Under each rotor of a farm drone, a bowl encloses the motor mount. This ring closes the gap between the bowl and the spinning motor. Datum: the rotor's axis, with z up from the axis of the arm's tube.

- The bowl's upper edge is at z = 32, 98 mm in outside radius, with a 2.2 mm wall.
- 2.9 x 13 tapping screws come up through 3 mm shelves in the bowl, at 93.2 mm radius and at 60, 120, 240 and 300°.
- The 60 mm tube enters at 180° through a slot in the bowl's wall. The slot is 61 mm wide at the tube's axis and 66 mm at the top, and is open above the tube.
- The motor's rotating shell is 172 mm in diameter, with its lower edge at z = 68. The ring must go on and off with the motor fitted.
- It stands in sun, pesticide and rotor wash. 480 a year.

The motor stays in place, so the ring has to pass over its 172 mm shell. A 175 mm bore leaves 1.5 mm all round. The top edge stops at z = 65, 3 mm below the turning part.

It is moulded in ASA for the sun, with a 2.2 mm wall to match the bowl. The outside starts flush at 98 mm radius, rises with 1° of draft to z = 46, then slopes in to the bore. The ring is open below, so the core pulls straight out.

Four 7 mm bosses take the screws from underneath, which leaves no heads on top to collect spray. Their pilots are 16 mm deep; a 13 mm screw through the 3 mm shelf uses 10 mm of that.

A tongue hangs down at 180° to fill the slot above the tube and beside its upper part. It follows the slot's sides with about 0.4 mm of play and clears the tube by 0.5 mm. Its tapered sides centre it as the ring comes down. It ends at z = 17. Below that a wedge stays open on each side of the tube, 7 mm wide at the top and closing to 0.6 mm at the tube's axis. The bowl is not sealed in any case: its floor has slots for cooling air.

The model, in build123d:

```python
"""Pod rim."""

import math
from functools import cache
from build123d import *

UP, DOWN = (0, 0, 1), (0, 0, -1)
PLUS_X = (1, 0, 0)
MINUS_X = (-1, 0, 0)
ON_BASE = (Align.CENTER, Align.CENTER, Align.MIN)
PILOT = {2.9: 2.3, 4.2: 3.3}
DRAFT = 1
CORE_DRAFT = 0.6


def polar(radius, degrees):
    return radius * math.cos(math.radians(degrees)), radius * math.sin(math.radians(degrees))


TUBE_D = 60
BELL_D = 172
POD_D = 196
POD_SEAM = 32
POD_SHOULDER = 46
POD_TOP = 65
POD_WALL = 2.2
POD_SCREW_R = 93.2
POD_SCREW_ANGLES = (60, 120, 240, 300)
POD_SCREWS = [polar(POD_SCREW_R, a) for a in POD_SCREW_ANGLES]


def holes(places, way, d, depth):
    with Locations(*[Plane(at, z_dir=way) for at in places]):
        Cylinder(d / 2, depth, align=ON_BASE, mode=Mode.SUBTRACT)


def turned(profile, plane=Plane.XY, mode=Mode.ADD):
    """A half section of (radius, height), revolved about the plane's z."""
    with BuildPart() as body:
        with BuildSketch(Plane.XZ):
            Polygon(*profile, align=None)
        revolve(axis=Axis.Z)
    add(plane.location * body.part, mode=mode)


def lean(height, degrees=DRAFT):
    return abs(height) * math.tan(math.radians(degrees))


def cone(at, way, d, length, degrees=DRAFT, mode=Mode.ADD):
    """A boss or cored hole, d across at its start, narrowing by its draft."""
    with Locations(Plane(at, z_dir=way)):
        Cone(d / 2, d / 2 - lean(length, degrees), length, align=ON_BASE, mode=mode)


POD_R = POD_D / 2


def tube_notch(play):
    """The way down for the tube in the bowl's wall."""
    r = TUBE_D / 2 + play
    with BuildSketch(Plane.YZ.offset(-POD_R - 1)) as notch:
        Circle(r)
        Polygon((-r + 0.1, -2.4), (r - 0.1, -2.4), (r + 2.6, POD_SEAM + 1), (-r - 2.6, POD_SEAM + 1), align=None)
    return notch.sketch


RIM_BORE, TONGUE_END = BELL_D / 2 + 1.5, 17


def rim_body(wall=0):
    r = POD_R - wall
    with BuildPart() as body:
        turned([(0, POD_SEAM), (r, POD_SEAM), (r - lean(POD_SHOULDER - POD_SEAM), POD_SHOULDER - 0.2 * wall), (RIM_BORE + (POD_WALL - wall) * 1.1, POD_TOP), (0, POD_TOP)])
    return body.part


@cache
def make_pod_rim():
    """Closes the bowl up to the bell; its tongue fills the notch over the tube."""
    drop = lean(POD_SEAM - TONGUE_END)
    with BuildPart() as part:
        turned([(POD_R - drop, TONGUE_END), (POD_R, POD_SEAM), (POD_R - POD_WALL, POD_SEAM), (POD_R - POD_WALL + drop, TONGUE_END)])
        extrude(tube_notch(0.1), amount=20, dir=PLUS_X, mode=Mode.INTERSECT)
        holes([(0, 0, 0)], MINUS_X, TUBE_D + 1, POD_D)
        with BuildPart():
            add(rim_body())
            with BuildPart(mode=Mode.SUBTRACT):
                add(rim_body(POD_WALL))
                for x, y in POD_SCREWS:
                    cone((x, y, POD_TOP), DOWN, 7, POD_TOP - POD_SEAM, CORE_DRAFT, Mode.SUBTRACT)
        for x, y in POD_SCREWS:
            cone((x, y, POD_SEAM), UP, PILOT[2.9] + 0.1, 16, CORE_DRAFT, Mode.SUBTRACT)
    return part.part


result = make_pod_rim()
```
